- This part ties the thumb's strip of a rehabilitation glove to the box on the back of the hand, and lets the thumb move across the palm.
- Datum: axis of a fixed 3 mm peg under the box. The peg stands in a pocket 3.3 mm high, open at the front and sides, with its rear wall 3.9 mm behind the axis.
- At 23.5 mm from the peg a button post of 6 mm diameter passes through. Its head is 8.6 mm wide, and 3.4 mm lies between the head and the strip below.
- Motion: it swings freely on the peg and follows the thumb by about 10 degrees. It must also give downward as the thumb's base swings 45 degrees toward the palm.
- Load: a 10 N tug along its length.
- It lies close to sweaty skin.
- Yearly need: 100.

A rigid link would need a second hinge to follow the thumb downward. Cut from 3 mm TPU sheet, a rubber of 95 Shore A, the link swings on its peg and bends by itself. Three millimetres also fits the pocket and leaves 0.4 mm under the button's head.

The eye is 7.2 mm across, so it clears the pocket's rear wall by 0.3 mm as it turns. Both holes have 0.3 mm play, 3.3 mm on the peg and 6.3 mm on the post.

Next to the eye the neck is 4.5 mm wide, and the link bends most readily there. Flanks of 22 mm radius widen it smoothly into a 15 mm head, which reaches well past the button's head.

The eye is the weakest section: 3.9 × 3 mm carries 10 N at 0.9 MPa. The outline is flat, so one laser cut finishes it.

CAD program (CadQuery, mm):

```python
"""Thumb link."""

import math

import cadquery as cq

PLAY = 0.3  # of each hole over its peg or post, on the diameter
PLATE_T = 2.4
BAR_STEP = 0.6
FOLD_R = 2
BUTTON_D = 6
LINK_T, LINK_NECK, LINK_HEAD_D, LINK_FLANK_R = PLATE_T + BAR_STEP, 4.5, 15, 22
LINK_PEG_D = 3
LINK_EYE_D = 7.2
LINK_L = 23.5

# where the neck's sides meet the eye and the head
eye_y = math.sqrt(LINK_EYE_D**2 - LINK_NECK**2) / 2
head_y = LINK_L - math.sqrt(LINK_HEAD_D**2 - LINK_NECK**2) / 2

link = (
    cq.Workplane("XY")
    .moveTo(LINK_NECK / 2, eye_y)
    .lineTo(LINK_NECK / 2, head_y)
    .threePointArc((0, LINK_L + LINK_HEAD_D / 2), (-LINK_NECK / 2, head_y))
    .lineTo(-LINK_NECK / 2, eye_y)
    .threePointArc((0, -LINK_EYE_D / 2), (LINK_NECK / 2, eye_y))
    .close()
    .extrude(LINK_T)
)
link = link.edges("|Z").edges(">Y").fillet(LINK_FLANK_R)
link = link.edges("|Z").edges("<Y").fillet(FOLD_R)
link = (
    link.faces(">Z")
    .workplane(origin=(0, 0, 0))
    .hole(LINK_PEG_D + PLAY)
    .pushPoints([(0, LINK_L)])
    .hole(BUTTON_D + PLAY)
)

result = link
```
